- This is the fixed track of a hand-turned prosthetic wrist. Sprung balls run over it and must hold the wrist every 20°, with about 1.3 N m in all.
- Four balls of 5 mm, each pressed with 14 to 25 N, run on radius 15.8 mm. They sit 40, 40, 160 and 120° apart.
- Heights are from the floor of the aluminium housing's recess, which is 42.1 mm across and 1.1 mm deep. The balls' collars pass at 2.4 mm.
- A fixed 3 mm pin stands up through the recess on radius 21 mm.
- A second 3 mm pin travels with the wrist on the same radius, and its end is 1.4 mm above the floor.
- A 22 mm shaft turns in the middle.
- Inside 32.6 mm the recess's floor is open to a ball bearing, whose face lies 0.1 mm below the floor. The bearing's inner ring, 23.8 mm across, turns with the shaft.
- Greased, wiped against dust, turned many times a day. 150 a year.

A small ball under 25 N would soon groove aluminium, so the track is a separate ring of 100Cr6. It is turned and drilled on the end of the bar, hardened to 60 HRC and ground on both faces.

Steps of 20° mean 18 holes, and the balls' spacings are all multiples of that. Each hole is 3 mm with a mouth rounded to 1 mm. The ball sinks 1.05 mm and climbs out over a curve that starts at about 45°, without a sharp edge to chip. Neighbouring mouths leave 0.5 mm of flat. The holding torque is still to be measured.

The ring is 2 mm thick, which leaves 0.4 mm under the collars. Its 42 mm flange fills the recess with a thin gap for adhesive. Above the flange it steps in to 38 mm, so the travelling pin passes outside it. A 3.2 mm notch fits round the fixed pin and keys the ring if the bond lets go. The 25 mm bore clears the shaft and the bearing's inner ring. The adhesive goes on the flange's rim alone, as any under the ring could be squeezed into the bearing.

CAD program (build123d, mm):

```python
"""Index ring. The hardened track of the wrist's balls; a notch in its rim keys it to the housing's fixed pin.

z = 0 is 5.4 mm above the recess's floor, on which the ring lies; SOCKET_FLOOR is the housing's face round the recess.
"""

import math
from build123d import *

SOCKET_FLOOR = -4.3
STOP_R = 21
STOP_ANGLE = 50
INDEX_R, INDEX_ANGLES, INDEX_HOLES, INDEX_HOLE_D, INDEX_ROUND = 15.8, (30, 70, 110, 270), 18, 3, 1
INDEX_TOP = -3.4
INDEX_T = 2
INDEX_BORE = 25
INDEX_D = 38
INDEX_NOTCH = 3.2
CUT = Mode.SUBTRACT
FAR = 60  # past the outside of any piece of the hand


def polar(r, angle, z=None):
    x, y = r * math.cos(math.radians(angle)), r * math.sin(math.radians(angle))
    return (x, y) if z is None else (x, y, z)


def corners(*points):
    """An outline through corners (u, v) or (u, v, radius)."""
    runs = []
    for before, here, after in zip(points[-1:] + points[:-1], points, points[1:] + points[:1]):
        p = Vector(here[:2])
        if len(here) == 2:
            runs.append([p])
            continue
        a, b = (Vector(before[:2]) - p).normalized(), (Vector(after[:2]) - p).normalized()
        half, r = math.acos(a.dot(b)) / 2, here[2]
        runs.append([p + a * (r / math.tan(half)), p + (a + b).normalized() * (r / math.sin(half) - r), p + b * (r / math.tan(half))])
    return closed(runs)


def closed(runs):
    edges = []
    for run, following in zip(runs, runs[1:] + runs[:1]):
        if len(run) == 3:
            edges.append(Edge.make_three_point_arc(*run))
        if (following[0] - run[-1]).length > 1e-6:
            edges.append(Edge.make_line(run[-1], following[0]))
    return Face(Wire(edges))


def disc(radius, u=0, v=0):
    return Face(Wire([Edge.make_circle(radius, Plane((u, v, 0)))]))


def prism(outline, axis, start, end):
    """The outline, drawn in (y, z), (x, z) or (x, y), extruded along "x", "y" or "z"."""
    plane, way = {"x": (Plane.YZ, 1), "y": (Plane.XZ, -1), "z": (Plane.XY, 1)}[axis]
    return Solid.extrude(plane.offset(way * start).location * outline, plane.z_dir * way * (end - start))


def pad(outline, axis, start, end, mode=Mode.ADD, at=Location()):
    add(at * prism(outline, axis, start, end), mode=mode)


def pocket(outline, axis, start=-FAR, end=FAR, at=Location()):
    pad(outline, axis, start, end, CUT, at)


def turned(*profile, mode=Mode.ADD, at=Location()):
    """A profile of corners (radius, z) or (radius, z, fillet), revolved about z."""
    add(at * Solid.revolve(Plane.XZ.location * corners(*profile), 360, Axis.Z), mode=mode)


INDEX_PLACES = [polar(INDEX_R, INDEX_ANGLES[0] + k * 360 / INDEX_HOLES, INDEX_TOP) for k in range(INDEX_HOLES)]


def index_ring_profile(stock=0):
    """stock: what each face has before it is ground."""
    top, bottom = INDEX_TOP + stock, INDEX_TOP - INDEX_T - stock
    return [(INDEX_BORE / 2, bottom), (STOP_R, bottom), (STOP_R, SOCKET_FLOOR), (INDEX_D / 2, SOCKET_FLOOR, 0.5), (INDEX_D / 2, top), (INDEX_BORE / 2, top)]


r, mouth = INDEX_HOLE_D / 2, INDEX_HOLE_D / 2 + INDEX_ROUND + 0.1
with BuildPart() as ring:
    turned(*index_ring_profile())
    for place in INDEX_PLACES:
        turned((0, -INDEX_T), (r, -INDEX_T), (r, 0, INDEX_ROUND), (mouth, 0), (mouth, 1), (0, 1), mode=CUT, at=Pos(place))
    pocket(disc(INDEX_NOTCH / 2, *polar(STOP_R, STOP_ANGLE + 180)), "z")

result = ring.part
```
